- Belt pulley on the input of the gearbox that bends a spray robot's wrist; 300 a year
- Input shaft Ø8 with a flat 0.5 deep, 18.5 mm long from its shoulder
- Distances from that shoulder: middle of the belt 12.5 mm, inside of the cover 21 mm
- Belt HTD 5M, 9 wide, 400 long, stretched to an 18-tooth motor pulley 139.7 mm away
- The motor pulley has a flange on the gearbox side only
- Speed must fall by 5:3
- Peak 1.26 N m, up to 1,850 rpm
- Dry, closed space

With 18 teeth on the motor, the 5:3 reduction needs 30 here: Ø46.6 over the tips. The peak belt pull is just 1.26 / 0.0239 m = 53 N, so 6061 does, anodised against wear.

The motor pulley already keeps the belt from running toward the gearbox. This one therefore has its flange at the outer end, 3 mm above the teeth, and the two together keep the belt in line.

The hub faces the shoulder. It is 7 mm long and Ø20, so its 6 mm wall holds an M4 × 6 set screw on the flat. With 11 mm of teeth and a 1.5 mm flange the length is 19.5 mm, which leaves 1.5 mm to the cover.

It is turned and grooved while still on a stub of the bar, which is then faced off.

CAD program (build123d, mm):

```python
"""Bend pulley."""

from math import ceil, cos, dist, pi, radians, sin, sqrt, tan
from typing import NamedTuple
from build123d import *

STOCK = 3  # on cast faces that are machined
LEAD = 0.5  # lead-in chamfer of seats and spigots
PITCH = {3: 0.5, 4: 0.7, 5: 0.8, 6: 1, 8: 1.25, 10: 1.5, 12: 1.75}
TAP_DRILL = {3: 2.5, 4: 3.3, 5: 4.2, 6: 5, 8: 6.8, 10: 8.5, 12: 10.2}
DRILL_POINT = 118


def up(z, x=0, y=0):
    return Plane((x, y, z), (1, 0, 0), (0, 0, 1))


def rear(x, z=0, y=0):
    return Plane((x, y, z), (0, 0, 1), (1, 0, 0))


def polar(radius, angle):
    return radius * cos(radians(angle)), radius * sin(radians(angle))


def corners(x, y):
    return [(x, y), (-x, y), (-x, -y), (x, -y)]


class Screws(NamedTuple):
    """The screws of one joint; grip is what lies between head and thread."""

    size: int
    length: int
    grip: float
    points: list
    kind: str = "Cap screw"


class Holes(NamedTuple):
    """Like holes in one face. thread: (size, depth); sink: a counterbore's (diameter, depth); pointed: it ends in the drill's point."""

    face: Plane
    points: list
    d: float
    depth: float
    through: bool = False
    thread: tuple = ()
    sink: tuple = ()
    reamed: bool = False
    pointed: bool = False

    def places(self):
        return [self.face.location * Pos(point) for point in self.points]


class Seat(NamedTuple):
    """A bore or a round spot face, from its floor up to its mouth; spare: what stays in its middle; slope: the lead-in's angle to the axis."""

    floor: Plane
    d: float
    height: float = STOCK + 2
    lead: float = 0
    spare: float = 0
    slope: float = 45


class Flat(NamedTuple):
    """A milled face or shallow pocket."""

    floor: Plane
    length: float
    width: float
    height: float = STOCK + 4
    corner: float = 0
    lead: float = 0

    def rim(self, grow=0):
        return [(*p, self.corner + grow) for p in corners(self.length / 2 + grow, self.width / 2 + grow)]


def tapped(face, screws, wall=0):
    """Threads for those screws: blind, or through a wall."""
    size, pitch = screws.size, PITCH[screws.size]
    depth = wall or ceil(screws.length - screws.grip + 2 * pitch)
    return Holes(face, screws.points, TAP_DRILL[size], wall or depth + ceil(3 * pitch), bool(wall), (size, depth))


def threaded(face, points, size, depth, through=False):
    return tapped(face, Screws(size, depth, 0, points), depth * through)


class Pulley(NamedTuple):
    """A timing pulley from its hub on; its one flange lies next to the hub, or at the far end."""

    teeth: int
    bore: float
    flange_at_hub: bool = True


SET_SCREW = Screws(4, 6, 0, [(0, 0)], "Set screw")
BELT_PITCH = 5
DRIVEN_TEETH = 30
GROOVE_DEPTH, GROOVE_R, GROOVE_FLARE, TOOTH_TIP_R = 2.16, 1.6, 6, 0.48  # ISO 13050 H5M
PULLEY_FACE, PULLEY_FLANGE, PULLEY_HUB = 11, 1.5, 7
BEND_DRIVEN = Pulley(DRIVEN_TEETH, 8, False)


def machine(cuts):
    """Takes seats, flats and holes out of the part in hand."""
    for cut in cuts.values():
        tools = []
        if isinstance(cut, Seat):
            r, h, c, inner = cut.d / 2, cut.height, cut.lead, cut.spare / 2
            mouth = [(r, h - c), (r + (c + 0.1) * tan(radians(cut.slope)), h + 0.1), (inner, h + 0.1)] if c else [(r, h), (inner, h)]
            tools.append(cut.floor.location * spun([(inner, 0), (r, 0), *mouth]))
        elif isinstance(cut, Flat):
            tools.append(cut.floor.location * Solid.extrude(shape(cut.rim()), (0, 0, cut.height)))
            if cut.lead:
                mouth = Solid.extrude(shape(cut.rim(cut.lead)), (0, 0, 2 * cut.lead))
                tools.append(cut.floor.offset(cut.height - cut.lead).location * mouth.chamfer(cut.lead, None, mouth.edges().group_by(Axis.Z)[0]))
        else:
            end = cut.depth + 0.5 * cut.through
            wide, deep = cut.thread or cut.sink or (cut.d, end)
            steps = [(wide / 2, -end)] if deep >= cut.depth else [(wide / 2, -deep), (cut.d / 2, -deep), (cut.d / 2, -end)]
            hole = spun([(0, 0.5), (wide / 2, 0.5), *steps, (0, -end - cut.pointed * cut.d / 2 / tan(radians(DRILL_POINT / 2)))])
            tools += [place * hole for place in cut.places()]
        add(tools, mode=Mode.SUBTRACT)


def chamfered(points):
    """The corners of an outline; a third number chamfers that corner."""
    out = []
    for before, here, after in zip(points[-1:] + points, points, points[1:] + points[:1]):
        size = here[2] if len(here) > 2 else 0
        for other in (before, after) if size else (after,):
            share = size / dist(here[:2], other[:2])
            out.append((here[0] + (other[0] - here[0]) * share, here[1] + (other[1] - here[1]) * share))
    return out


def shape(points):
    """A face through corners; a third number rounds that corner."""
    face = Face(Wire.make_polygon([p[:2] for p in points]))
    for x, y, radius in (p for p in points if len(p) > 2 and p[2]):
        face = face.fillet_2d(radius, [face.vertices().sort_by_distance((x, y, 0))[0]])
    return face if face.normal_at().Z > 0 else -face


def spun(points):
    """A half section (r, z) swept about z; a third number rounds that corner."""
    return Solid.revolve(Plane.XZ * shape(points), 360, Axis.Z)


def turn(profile, mode=Mode.ADD):
    """Revolves a half section (r, z) in the part in hand; a third number chamfers that corner."""
    revolve(Plane.XZ * shape(chamfered(profile)), Axis.Z, mode=mode)


PULLEY_LENGTH = PULLEY_HUB + PULLEY_FLANGE + PULLEY_FACE


def pulley_r(pulley):
    """Over the teeth; the belt's cords lie 0.57 further out."""
    return round(pulley.teeth * BELT_PITCH / (2 * pi) - 0.57, 2)


def hub_r(pulley):
    return pulley.bore / 2 + SET_SCREW.length


def teeth_z(pulley):
    return PULLEY_HUB + PULLEY_FLANGE * pulley.flange_at_hub


def pulley_profile(pulley):
    r, rim, start = pulley_r(pulley), pulley_r(pulley) + 3, teeth_z(pulley)
    if pulley.flange_at_hub:
        outside = [(rim, PULLEY_HUB), (rim, start), (r, start), (r, PULLEY_LENGTH)]
    else:
        outside = [(r, start), (r, start + PULLEY_FACE), (rim, start + PULLEY_FACE), (rim, PULLEY_LENGTH)]
    return [(pulley.bore / 2, 0, LEAD), (hub_r(pulley), 0, LEAD), (hub_r(pulley), PULLEY_HUB), *outside, (pulley.bore / 2, PULLEY_LENGTH, LEAD)]


def pulley_cuts(pulley):
    return {"set screw thread": threaded(rear(hub_r(pulley), PULLEY_HUB / 2), SET_SCREW.points, SET_SCREW.size, SET_SCREW.length, True)}


def groove_side(pulley):
    """One side of the groove on +x: the centres of its root and of the tooth's tip, both ends of the flank between them, and where the tip runs into the rim."""
    r, along, across = pulley_r(pulley), Vector(polar(1, GROOVE_FLARE)), Vector(polar(1, GROOVE_FLARE + 90))
    root = Vector(r - GROOVE_DEPTH + GROOVE_R, 0)
    beside = root + across * (GROOVE_R + TOOTH_TIP_R)
    tip = beside + along * (sqrt((r - TOOTH_TIP_R) ** 2 - beside.dot(across) ** 2) - beside.dot(along))
    return [(p.X, p.Y) for p in (root, tip, root + across * GROOVE_R, tip - across * TOOTH_TIP_R, tip.normalized() * r)]


def groove_face(pulley):
    _, _, low, high, mouth = groove_side(pulley)
    r = pulley_r(pulley)
    with BuildSketch() as groove:
        with BuildLine():
            RadiusArc((r - GROOVE_DEPTH, 0), low, GROOVE_R)
            Line(low, high)
            RadiusArc(high, mouth, -TOOTH_TIP_R)
            Polyline(mouth, (r + 1, mouth[1]), (r + 1, 0))
            mirror(about=Plane.XZ)
        make_face()
    return groove.face()


pulley = BEND_DRIVEN

groove = groove_face(pulley)
with BuildPart() as wheel:
    turn(pulley_profile(pulley))
    with BuildSketch(up(teeth_z(pulley))):
        with PolarLocations(0, pulley.teeth):
            add(groove)
    extrude(amount=PULLEY_FACE, mode=Mode.SUBTRACT)
    machine(pulley_cuts(pulley))

result = wheel.part
```
